Please design a delta robot's driven arm, 600 a year. Datum: the shoulder axis and the plane midway between the two rods.

- Shoulder: a 50 mm reducer output reaches 1 mm past the plane into your side, with a 1.5 mm cap on its end. It has M3 threads on a 44 mm circle, 15° each side of 0, 90, 180 and 270°, and a 3 mm dowel at 45°. Beyond the plane a fixed wall starts at 1 mm, with a 55 mm opening.
- Elbow: a parallel axis at 120 mm, with two 10 x 19 x 5 bearings and an 11.8 mm sleeve between, centred on the plane.
- Rods: 28 mm each side of the plane, swinging 38.4° each way.
- Sheet flag: M2 threads at (13.8, −18.5) and (18.2, −15.0), x toward the elbow, y away from the deck.

Peak torque is 18 N m, or 150 N at the elbow. The arm accelerates hard, so weight counts.

The distance between the axes decides the robot's accuracy, so pilot, elbow bore and outline are milled from 6061 plate in one clamping.

The arm is an 11 mm plate on its own side of the plane, and ramps up to 22 mm at the elbow to take both bearings and the sleeve. A ring of 54 mm, 4 mm high, reaches into the wall's opening. Its 50 mm bore fits the output over 4.4 mm and centres the arm. The dowel sits in a radial slot, so it only sets the angle. On the 44 mm circle 18 N m is 818 N, and eight M3 screws hold about 2,400 N by friction.

To save weight, five three-cornered pockets go 8 mm deep, and a 0.6 mm recess lies behind them, which leaves a 2.4 mm web between ribs. The outer edges are chamfered 0.5 mm where the rods swing past. M3 threads beside the elbow bore take button heads that catch the bearings.

CAD program (FreeCAD, mm):

```python
"""Upper arm."""

import math
import FreeCAD as App
import Part
from FreeCAD import Vector

ARM_LENGTH = 120
LEAD_IN = 0.3
PITCH = {2: 0.4, 2.5: 0.45, 3: 0.5, 4: 0.7, 5: 0.8}
CLEARANCE = {2: 2.4, 2.5: 2.9, 3: 3.4, 4: 4.5, 8: 9}
OUTPUT_D = 50
OUTPUT_DEPTH = -1
OUTPUT_PCD = 44
OUTPUT_ANGLES = [quarter + side for quarter in (0, 90, 180, 270) for side in (-15, 15)]
OUTPUT_DOWEL_ANGLE, OUTPUT_DOWEL_L, DOWEL_L = 45, 4, 10  # this hole is ordered with the unit
SINK_D = 6
CAP_T = 1.5
ARM_T, ROOT_R, ROOT_HOLE, ARM_SCREW_SINK = 11, 28, 30, 3.3
PILOT_RING_D, PILOT_RING_H = 54, 4  # reaches into the wall, and holds the reducer's output (50 H7/h6) over 4.4
DOWEL_SLOT_L, DOWEL_SLOT_W = 3.6, 3.03  # radial, 3 E9 wide: the dowel clocks the arm, and the pilot alone centres it
THROAT_R, THROAT_ANGLE = 80, 49  # the hollow edge, and where it leaves the root
BELLY_ANGLE, BELLY_OFFSET, BELLY_R = 17, 12, 60  # the straight edge, and its distance from the elbow
KNEE_X, WAIST_ANGLE, WAIST_R = 68, -48, 15
BOSS_HALF, BOSS_NOSE, BOSS_CORNER, BOSS_ROUND = 11, 11, 2, 10
ARM_CHAMFER = 0.5  # round the outer face and the boss, where the rods swing past
RAMP_X, RAMP_FILLET, RAMP_ROUND = 95, 6, 3
POCKET_FLOOR, POCKET_R = 8, 4
POCKETS = [[(32, 8), (37, -22), (52, 0)], [(41, -21), (71, -25), (56, -2)], [(61, -1), (85, -1), (73, -21)],
           [(75, -24), (98, -17), (87, -5)], [(86, -4), (103, 8), (103, -15)]]
PANEL_RIM, PANEL_DEPTH, PANEL_FROM, PANEL_TO, PANEL_R = 2.5, 0.6, 33, 107, 3.2
FLAG_ANGLE = -62
FLAG_TAP = 5
FLAG_HOLES = [(22.8, 3.5), (21.8, 9)]
BOSS_BORE = 19.02  # 19 F7: the outer rings are bonded in, each good for 1300 N along the shaft against 390 at peak torque
KEEPER_R, KEEPER_ANGLES, KEEPER_TAP = 11.7, (45, 225), 6.5  # button heads that seat on the boss, and lap over the outer ring as a catch

Z = Vector(0, 0, 1)


def polar(radius, angle):
    return Vector(radius * math.cos(math.radians(angle)), radius * math.sin(math.radians(angle)), 0)


def line(start, end):
    return Part.LineSegment(start, end).toShape()


def arc(start, middle, end):
    return Part.Arc(start, middle, end).toShape()


def turned(*outline):
    """A round piece about z, from the (radius, z) corners of its half section."""
    points = [Vector(radius, 0, z) for radius, z in outline]
    return Part.Face(Part.makePolygon(points + points[:1])).revolve(Vector(0, 0, 0), Z, 360)


def rounded(corners, radii):
    """The edges of a flat outline with a radius (or 0) at each corner; the closing line comes last."""
    points = [Vector(*corner) for corner in corners]
    arcs = []
    for i, (corner, radius) in enumerate(zip(points, radii)):
        if not radius:
            arcs.append((corner, None, corner))
            continue
        before = (points[i - 1] - corner).normalize()
        after = (points[(i + 1) % len(points)] - corner).normalize()
        half = before.getAngle(after) / 2
        reach = radius / math.tan(half)
        middle = corner + (before + after).normalize() * (radius / math.sin(half) - radius)
        arcs.append((corner + before * reach, middle, corner + after * reach))
    edges = []
    for i, (start, middle, end) in enumerate(arcs):
        if middle is not None:
            edges.append(arc(start, middle, end))
        edges.append(line(end, arcs[(i + 1) % len(arcs)][0]))
    return edges


def prism(edges, z, height):
    """A flat outline, extruded up from z."""
    face = Part.Face(Part.Wire(edges))
    return face.translated(Vector(0, 0, z)).extrude(Vector(0, 0, height))


def tapped(size, depth):
    """A blind thread down from z = 0, over a tap drill that goes two pitches further."""
    drill = (size - PITCH[size]) / 2
    bottom = -depth - 2 * PITCH[size]
    point = drill * math.tan(math.radians(20))
    return turned((0, 0), (size / 2, 0), (size / 2, -depth), (drill, -depth), (drill, bottom), (0, bottom - point))


def placed(shape, position, rotation):
    return shape.transformed(App.Placement(position, rotation).toMatrix())


FLIP = App.Rotation(Vector(1, 0, 0), 180)
OUTPUT_SPOTS = [polar(OUTPUT_PCD / 2, angle) for angle in OUTPUT_ANGLES]
KEEPER_SPOTS = [polar(KEEPER_R, angle) for angle in KEEPER_ANGLES]
FLAG_SCREWS = [App.Rotation(Z, FLAG_ANGLE).multVec(Vector(x, y, 0)) for x, y in FLAG_HOLES]


def belly_edge(x):
    belly = math.radians(BELLY_ANGLE)
    return (x - ARM_LENGTH) * math.tan(belly) - BELLY_OFFSET / math.cos(belly)


WAIST = polar(ROOT_R, WAIST_ANGLE)
KNEE = Vector(KNEE_X, belly_edge(KNEE_X), 0)
THROAT = polar(ROOT_R + THROAT_R, THROAT_ANGLE)


def arm_outline():
    nose = ARM_LENGTH + BOSS_NOSE
    # the waist's fillet touches the root circle and the line to the knee
    along = (KNEE - WAIST).normalize()
    across = Vector(-along.y, along.x, 0)
    drop = WAIST.dot(across) - WAIST_R
    centre = along * math.sqrt((ROOT_R + WAIST_R) ** 2 - drop ** 2) + across * drop
    waist_start = centre * (ROOT_R / (ROOT_R + WAIST_R))
    waist_end = centre + across * WAIST_R
    waist_middle = centre + (waist_start + waist_end - centre * 2).normalize() * WAIST_R

    throat_start = Vector(THROAT.x + math.sqrt(THROAT_R ** 2 - (THROAT.y - BOSS_HALF) ** 2), BOSS_HALF, 0)
    throat_end = polar(ROOT_R, THROAT_ANGLE)
    edges = rounded([waist_end, KNEE, (nose, belly_edge(nose)), (nose, BOSS_HALF), throat_start],
                    [0, BELLY_R, BOSS_ROUND, BOSS_CORNER, 0])[:-1]
    edges.append(arc(throat_start, THROAT - Vector(0, THROAT_R, 0), throat_end))
    edges.append(arc(throat_end, Vector(-ROOT_R, 0, 0), waist_start))
    edges.append(arc(waist_start, waist_middle, waist_end))
    return edges


def ramp_outline():
    """What is cut from the wall's side of the arm, seen from above: x along the arm, y the depth."""
    far = RAMP_X + BOSS_HALF
    return rounded([(-ROOT_R - 1, 0), (RAMP_X, 0), (far, BOSS_HALF), (far + 5, BOSS_HALF), (far + 5, BOSS_HALF + 1), (-ROOT_R - 1, BOSS_HALF + 1)], [0, RAMP_FILLET, RAMP_ROUND, 0, 0, 0])


def pocket_outlines():
    return [rounded(corners, [POCKET_R] * 3) for corners in POCKETS]


def panel_recess():
    """The shallow panel in the outer face, a rim's width inside the arm's outline."""
    belly = math.radians(BELLY_ANGLE)
    slope = math.atan2(KNEE.y - WAIST.y, KNEE.x - WAIST.x)
    radius = THROAT_R + PANEL_RIM

    def top(x):
        return Vector(x, THROAT.y - math.sqrt(radius ** 2 - (x - THROAT.x) ** 2), 0)

    low_from = Vector(PANEL_FROM, WAIST.y + (PANEL_FROM - WAIST.x) * math.tan(slope) + PANEL_RIM / math.cos(slope), 0)
    low_to = Vector(PANEL_TO, belly_edge(PANEL_TO) + PANEL_RIM / math.cos(belly), 0)
    knee = KNEE + polar(PANEL_RIM / math.cos((belly - slope) / 2), 90 + math.degrees((belly + slope) / 2))
    edges = rounded([low_from, knee, low_to, top(PANEL_TO)], [0, BELLY_R - PANEL_RIM, 0, 0])[:-1]
    edges.append(arc(top(PANEL_TO), THROAT - Vector(0, radius, 0), top(PANEL_FROM)))
    edges.append(line(top(PANEL_FROM), low_from))
    panel = prism(edges, -ARM_T, PANEL_DEPTH)
    corners = [e for e in panel.Edges if e.BoundBox.ZLength > PANEL_DEPTH / 2
               and min(abs(e.CenterOfMass.x - PANEL_FROM), abs(e.CenterOfMass.x - PANEL_TO)) < 0.01]
    return panel.makeFillet(PANEL_R, corners)


def bearing_seat():
    """The elbow's bore, along z, with the tapped holes of its four keeper screws."""
    radius = BOSS_BORE / 2
    seat = turned((0, -BOSS_HALF), (radius + LEAD_IN, -BOSS_HALF), (radius, LEAD_IN - BOSS_HALF), (radius, BOSS_HALF - LEAD_IN),
                  (radius + LEAD_IN, BOSS_HALF), (0, BOSS_HALF))
    keepers = [placed(tapped(3, KEEPER_TAP), spot + Vector(0, 0, side * BOSS_HALF), rotation)
               for side, rotation in ((1, App.Rotation()), (-1, FLIP)) for spot in KEEPER_SPOTS]
    return [seat] + keepers


def dowel_slot():
    """The radial slot for the output's dowel, down from the pilot's floor."""
    radius, half = DOWEL_SLOT_W / 2, (DOWEL_SLOT_L - DOWEL_SLOT_W) / 2
    x = OUTPUT_PCD / 2
    a, b = Vector(x - half, -radius, 0), Vector(x + half, -radius, 0)
    c, d = Vector(x + half, radius, 0), Vector(x - half, radius, 0)
    edges = [line(a, b), arc(b, Vector(x + half + radius, 0, 0), c),
             line(c, d), arc(d, Vector(x - half - radius, 0, 0), a)]
    slot = prism(edges, PILOT_DEPTH - DOWEL_SLOT_DEPTH, DOWEL_SLOT_DEPTH)
    return slot.rotated(Vector(0, 0, 0), Z, OUTPUT_DOWEL_ANGLE)


PILOT_DEPTH = OUTPUT_DEPTH - CAP_T
ARM_DOWEL_L = DOWEL_L - OUTPUT_DOWEL_L - CAP_T
DOWEL_SLOT_DEPTH = ARM_DOWEL_L + 1

arm = prism(arm_outline(), -ARM_T, ARM_T + BOSS_HALF)
rims = [e for e in arm.Edges if min(abs(e.CenterOfMass.z + ARM_T), abs(e.CenterOfMass.z - BOSS_HALF)) < 0.01]
arm = arm.makeChamfer(ARM_CHAMFER, rims)

ramp = Part.Face(Part.Wire(ramp_outline())).rotated(Vector(0, 0, 0), Vector(1, 0, 0), 90)
arm = arm.cut(ramp.translated(Vector(0, -2 * ROOT_R, 0)).extrude(Vector(0, 4 * ROOT_R, 0)))
for pocket in pocket_outlines():
    arm = arm.cut(prism(pocket, -POCKET_FLOOR, POCKET_FLOOR + BOSS_HALF))
arm = arm.cut(panel_recess())

arm = arm.fuse(turned((0, 0), (PILOT_RING_D / 2, 0), (PILOT_RING_D / 2, PILOT_RING_H - LEAD_IN), (PILOT_RING_D / 2 - LEAD_IN, PILOT_RING_H), (0, PILOT_RING_H))).removeSplitter()
arm = arm.cut(turned((0, -ARM_T), (ROOT_HOLE / 2, -ARM_T), (ROOT_HOLE / 2, PILOT_DEPTH), (OUTPUT_D / 2, PILOT_DEPTH), (OUTPUT_D / 2, PILOT_RING_H - LEAD_IN),
                     (OUTPUT_D / 2 + LEAD_IN, PILOT_RING_H), (0, PILOT_RING_H)))

for spot in OUTPUT_SPOTS:
    base = spot - Vector(0, 0, ARM_T)
    arm = arm.cut(Part.makeCylinder(CLEARANCE[3] / 2, ARM_T, base))
    arm = arm.cut(Part.makeCylinder(SINK_D / 2, ARM_SCREW_SINK, base))
arm = arm.cut(dowel_slot())
for spot in FLAG_SCREWS:
    arm = arm.cut(placed(tapped(2, FLAG_TAP), spot - Vector(0, 0, ARM_T), FLIP))
for piece in bearing_seat():
    arm = arm.cut(piece.translated(Vector(ARM_LENGTH, 0, 0)))

result = arm.removeSplitter()
Part.show(result)
```
